- Carries boards, cables and earth point of a 1U rack panel. x from mid-width, y behind the front face, z above the underside, mm.
- Front panel: 1.5 sheet ahead of, below and above the tray, its upper flange from z 42.2 and 16 deep; 3.2 rivets at y 12, x 0 and ±48.6 from each board's centre.
- Rack: M6 at 465.1 × 31.75; opening 450.
- Three boards, 135 wide, x 0 and ±136.5, y 3 to 70.5, underside z 10. M2.5 screws at −42 and +54.5 from their centres, y 66.
- Each board: eight jacks through the front, z 11.6 to 27.8, earthed by fingers pressing forward at y 3, z 5; eight wire blocks, 16.2 apart, y 26 to 59, taking 150 N down.
- Twelve cable clamps: M3, y 89, every 33.6 from x −176.4; tabs at ±13.
- 24 cables, every 16.8 from x −184.8, 60 N together, to be tied.
- Cover clips: stems 6.6 wide, up through the tray at x ±211.7, y 97.7; feet welded under it, back to y 108.6.
- M6 earth stud.
- Dry; 20,000 a year.

Screens and jack fingers need bare metal, so the tray is unpainted galvanised DX51D, 1.5 thick. At 20,000 a year a progressive die pays, and it can make the supports too.

- The floor lies on the front panel's flange. Under the boards' rear edges it steps up to a deck at z 10, which takes screws and clamps.
- 27 posts, 4 wide, are lanced from the floor up to z 10, one on each side of every block. The 150 N then reaches steel within about 10 mm.
- The wall's opening starts at z 11 under the jacks. The 1 mm of wall above the boards' underside stops their front edges.
- Tapped collars under the deck lengthen the thread to 2.8 for M3 and 2.6 for M2.5.
- 23 T fingers, with necks 6 wide and heads 12, and one slot take the ties.
- A lug 14 wide carries the stud behind the fingers.
- Cheeks join floor and upper flange by staked keys, so that the front bend does not open under the cables.

The part in CadQuery (millimetres):

```python
"""Tray. Here y is negative behind the front face."""

from math import dist, radians, tan
import cadquery as cq

T, BEND_R = 1.5, 1.5
PANEL_W, PANEL_H, EAR_R = 482.6, 43.7, 3.5  # IEC 60297, 19 inch, 1U
RACK_X, RACK_Z = 465.1, 31.75  # IEC 60297 hole centres
TRAY_SLOT = (12.5, 8)
BODY_W = 442
RELIEF_W = 3.2
TRAY_RELIEF = 5.9
TRAY_FLANGE, TRAY_TOP = 14.5, PANEL_H - T - 0.6  # the wall's own flange
OPENING_W, OPENING_Z = 417, (7.5, 29)
SILL_W, SILL_Z = 402, 11  # under the jacks the wall rises: it stops the boards, and the shells' fingers press on it
CHEEK_Y, CHEEK_KNEE, CHEEK_RIDGE, CHEEK_GAP, CHEEK_NOTCH = -49, 10.5, -14, 0.3, (-7.5, 28.5)
KEY_Y, KEY_W, KEY_NOTCH = -9.5, 3, (2.5, 3.6)
KEY_HEAD = (4.4, 0.4)  # each cheek's key is staked: it fills its notch in the wall's flange and spreads over it
DECK_W, DECK_Z, DECK_Y, REAR_Y, STEP_ANGLE = 435, 10, -60.2, -110, 75
FINGER_PITCH, FINGER_HEAD, FINGER_NECK, HEAD_Y, ROOT_Y = 16.8, 12, 6, -106, -99
LUG_W = 14
LUG_Y = -126
STUD_HOLE = 6.2
TIE_SLOT, TIE_AT = (2.4, 4), (12 * FINGER_PITCH, -100)
RIVET_HOLE = 3.4
RIVET_Y, RIVET_PITCH = -12, 48.6  # three under each board, between its jacks
POST_W, POST_YS = 4, (-31, -47)  # lanced posts in two rows, one on each side of every block
BOARD_PITCH = 136.5
PORT_PITCH = 16.2
BOARD_SCREWS = [(-42, -66), (54.5, -66)]
BOARD_SCREW_D = 2.5
CLAMP_Y = -89
TAB_HOLE, TAB_HOLE_X = 2.5, 13.2
THUMB_D = 3
THUMB_COLLAR, BOARD_COLLAR = 1.3, 1.1  # tapped collars under the deck, as high as the holes' metal gives
CLIP_T, CLIP_R, CLIP_X, CLIP_Y = 0.5, 2, 215, -96.6
CLIP_SLOT = (7.2, 3)  # no longer than the stem needs, which leaves the earth lug a wide root
CLIP_STEM_W = 6.6
CLIP_LEAN = 8
RACK_HOLES = [(i * RACK_X / 2, (PANEL_H + j * RACK_Z) / 2) for i in (-1, 1) for j in (-1, 1)]
BOARD_XS = [i * BOARD_PITCH for i in (-1, 0, 1)]
NOTCH_XS = [(i - 11.5) * FINGER_PITCH for i in range(24)]
CLAMP_XS = NOTCH_XS[1::2]
TAB_HOLES = [(x + side * TAB_HOLE_X, CLAMP_Y) for x in CLAMP_XS for side in (-1, 1)]
POSTS = [(b + i * PORT_PITCH, POST_YS[i % 2]) for b in BOARD_XS for i in range(-4, 5)]
RIVETS = [(b + i * RIVET_PITCH, RIVET_Y) for b in BOARD_XS for i in (-1, 0, 1)]
DECK_SCREWS = [(b + x, y) for b in BOARD_XS for x, y in BOARD_SCREWS]
COLLARS = [(THUMB_D, THUMB_COLLAR, [(x, CLAMP_Y) for x in CLAMP_XS]), (BOARD_SCREW_D, BOARD_COLLAR, DECK_SCREWS)]
STUD_AT = ((LUG_W - DECK_W) / 2, LUG_Y + LUG_W / 2)
CLIP_HEEL = (CLIP_R + CLIP_T / 2) * tan(radians(45 + CLIP_LEAN / 2))  # from the stem to where the foot lies flat
CLIP_SLOTS = [(side * (CLIP_X - CLIP_STEM_W / 2), CLIP_Y - CLIP_HEEL + CLIP_SLOT[1] / 2) for side in (-1, 1)]
STANDING = (True, True, False)


def mirrored(half):
    """An outline from its right half."""
    return half + [(-x, *rest) for x, *rest in reversed(half)]


def rounded(corners):
    """A face from its corners, (x, y) or (x, y, radius)."""
    points = [c[:2] for c in corners]
    face = cq.Sketch().polygon([*points, points[0]])
    for radius in {c[2] for c in corners if len(c) > 2}:
        spots = [c[:2] for c in corners if c[2:] == (radius,)]
        face = (
            face.reset()
            .vertices()
            .filter(lambda v: any(dist(v.toTuple()[:2], s) < 0.001 for s in spots))
            .fillet(radius)
        )
    return face.reset()


def bent(path, t):
    """The section of bent sheet from its middle line: an end, corners (u, v, inner radius), an end."""
    line = [cq.Vector(*p[:2]) for p in path]
    runs = [(b - a).normalized() for a, b in zip(line, line[1:])]
    normals = [cq.Vector(-d.y, d.x) for d in runs]
    left, right = [], []
    for (u, v, *r), m, n in zip(path, [normals[0], *normals], [*normals, normals[-1]]):
        miter = (m + n) * (t / 2 / (1 + m.dot(n)))
        inner, outer = r, [radius + t for radius in r]
        if m.cross(n).z < 0:  # a turn to the right
            inner, outer = outer, inner
        left.append((u + miter.x, v + miter.y, *inner))
        right.append((u - miter.x, v - miter.y, *outer))
    return rounded(left + right[::-1])


def across(y):
    """An x-z plane at y; its normal points to the rear."""
    return cq.Workplane("XZ", origin=(0, y, 0))


STEP_Y = DECK_Y + (DECK_Z - 2 * T) / tan(radians(STEP_ANGLE))
TRAY_PATH = [(ROOT_Y + 5, DECK_Z - T / 2), (DECK_Y, DECK_Z - T / 2, BEND_R), (STEP_Y, 1.5 * T, BEND_R),
             (-1.5 * T, 1.5 * T, BEND_R), (-1.5 * T, TRAY_TOP - T / 2, BEND_R), (-TRAY_FLANGE, TRAY_TOP - T / 2)]
CHEEK_PATH = [(DECK_W / 2, 1.5 * T), ((BODY_W - T) / 2, 1.5 * T, BEND_R), ((BODY_W - T) / 2, CHEEK_KNEE / 2)]
POST_PATH = [(-BEND_R - T, 1.5 * T), (0, 1.5 * T, BEND_R), (0, DECK_Z)]
POST_ROOT, POST_L = -BEND_R - T / 2, radians(90) * (BEND_R + 0.38 * T) + DECK_Z - 2 * T - BEND_R  # the lance, with its bend allowance


def ear(root, relief):
    """The right ear from its lower relief to its upper one, as (x, z)."""
    inner, outer = BODY_W / 2 + RELIEF_W, PANEL_W / 2
    return [(root, relief, 0.6), (inner, relief, 0.6), (inner, 0, 0.6), (outer, 0, EAR_R), (outer, PANEL_H, EAR_R),
            (inner, PANEL_H, 0.6), (inner, PANEL_H - relief, 0.6), (BODY_W / 2, PANEL_H - relief, 0.6)]


def cheek():
    """A cheek above its bend, as (y, z), before its key is staked. Its notch leaves room for the ear in the blank."""
    (notch_y, notch_z), wall, top = CHEEK_NOTCH, -2 * T - CHEEK_GAP, TRAY_TOP - T - CHEEK_GAP
    rear, front, tip = KEY_Y - KEY_W / 2, KEY_Y + KEY_W / 2, TRAY_TOP - T + (KEY_NOTCH[1] * T + KEY_HEAD[0] * KEY_HEAD[1]) / KEY_W
    return [(CHEEK_Y, CHEEK_KNEE, 1), (CHEEK_RIDGE, top, 1), (rear, top, 0.6), (rear, tip, 0.6), (front, tip, 0.6),
            (front, top, 0.6), (wall, top, BEND_R), (wall, notch_z, 0.6), (notch_y, notch_z, 1)]


def opening():
    """The opening in the tray's wall, as (x, z)."""
    low, high = OPENING_Z
    return mirrored([(SILL_W / 2, SILL_Z), (SILL_W / 2, low), (OPENING_W / 2, low), (OPENING_W / 2, high)])


def rear_edge():
    """The deck's rear edge from left to right: the earth lug, then T fingers for cable ties."""
    gap, bay, left = (FINGER_PITCH - FINGER_HEAD) / 2, (FINGER_PITCH - FINGER_NECK) / 2, -DECK_W / 2
    notch = mirrored([(-gap, REAR_Y, 1), (-gap, HEAD_Y, 1), (-bay, HEAD_Y, 0.6), (-bay, ROOT_Y, 0.6)])
    return [(left, LUG_Y, 1), (left + LUG_W, LUG_Y, 1), (left + LUG_W, REAR_Y, 1),
            *[(x + u, y, r) for x in NOTCH_XS for u, y, r in notch], (DECK_W / 2, REAR_Y, 2)]


low, high, deck_front = 2 * T + BEND_R, TRAY_TOP - T - BEND_R, TRAY_PATH[0][0]

# deck, step, floor and wall
tray = cq.Workplane("YZ", origin=(-DECK_W / 2, 0, 0)).placeSketch(bent(TRAY_PATH, T)).extrude(DECK_W)

# the wall's flange
flange = bent([(-1.5 * T, PANEL_H / 2), *TRAY_PATH[-2:]], T)
tray = tray.union(cq.Workplane("YZ", origin=(-BODY_W / 2, 0, 0)).placeSketch(flange).extrude(BODY_W))
tray = tray.cut(
    cq.Workplane("XY", origin=(0, KEY_Y, TRAY_TOP))
    .rarray(BODY_W, 1, 2, 1)
    .box(2 * KEY_NOTCH[0], KEY_NOTCH[1], 2 * T)
)

# ears
ears = rounded(mirrored([(DECK_W / 2, low), *ear(DECK_W / 2, TRAY_RELIEF), (BODY_W / 2, high)]))
tray = tray.union(across(-T).placeSketch(ears).extrude(T))
tray = tray.cut(across(-T).pushPoints(RACK_HOLES).slot2D(*TRAY_SLOT).extrude(T))
tray = tray.cut(across(-T).placeSketch(rounded(opening())).extrude(T))

# cheeks
fold = across(CHEEK_NOTCH[0]).placeSketch(bent(CHEEK_PATH, T)).extrude(CHEEK_NOTCH[0] - CHEEK_Y)
plate = (
    cq.Workplane("YZ", origin=(BODY_W / 2 - T, 0, 0))
    .placeSketch(rounded([(CHEEK_Y, low), *cheek(), (CHEEK_NOTCH[0], low)]))
    .extrude(T)
)
right_cheek = fold.union(plate)
tray = tray.union(right_cheek).union(right_cheek.mirror("YZ"))

keys = [(side * (BODY_W - T) / 2, KEY_Y) for side in (-1, 1)]
key_top = cq.Workplane("XY", origin=(0, 0, TRAY_TOP)).pushPoints(keys)
key_root = cq.Workplane("XY", origin=(0, 0, TRAY_TOP - T)).pushPoints(keys)
tray = (
    tray.cut(key_top.box(T, KEY_W, T, centered=STANDING))
    .union(key_top.box(T, *KEY_HEAD, centered=STANDING))
    .union(key_root.box(T, KEY_NOTCH[1], T, centered=STANDING))
)

# fingers and lug
fingers = rounded([(-DECK_W / 2, deck_front), *rear_edge(), (DECK_W / 2, deck_front)])
tray = tray.union(cq.Workplane("XY", origin=(0, 0, DECK_Z - T)).placeSketch(fingers).extrude(T))

for d, height, places in COLLARS:
    collars = cq.Workplane("XY", origin=(0, 0, DECK_Z - T - height)).pushPoints(places)
    tray = tray.union(collars.circle((d + T) / 2).extrude(height))

for d, *_, places in [*COLLARS, (TAB_HOLE, TAB_HOLES), (STUD_HOLE, [STUD_AT]), (RIVET_HOLE, RIVETS)]:
    tray = tray.cut(cq.Workplane("XY").pushPoints(places).circle(d / 2).extrude(DECK_Z))

lances = [(x, y + POST_ROOT + POST_L / 2) for x, y in POSTS]
for size, places in [(CLIP_SLOT, CLIP_SLOTS), (TIE_SLOT, [TIE_AT]), ((POST_W, POST_L), lances)]:
    tray = tray.cut(cq.Workplane("XY").pushPoints(places).rect(*size).extrude(DECK_Z))

# posts
post = cq.Workplane("YZ", origin=(-POST_W / 2, 0, 0)).placeSketch(bent(POST_PATH, T)).extrude(POST_W)
tray = tray.union(cq.Workplane("XY").pushPoints(POSTS).eachpoint(lambda loc: post.val().moved(loc)))

result = tray
```
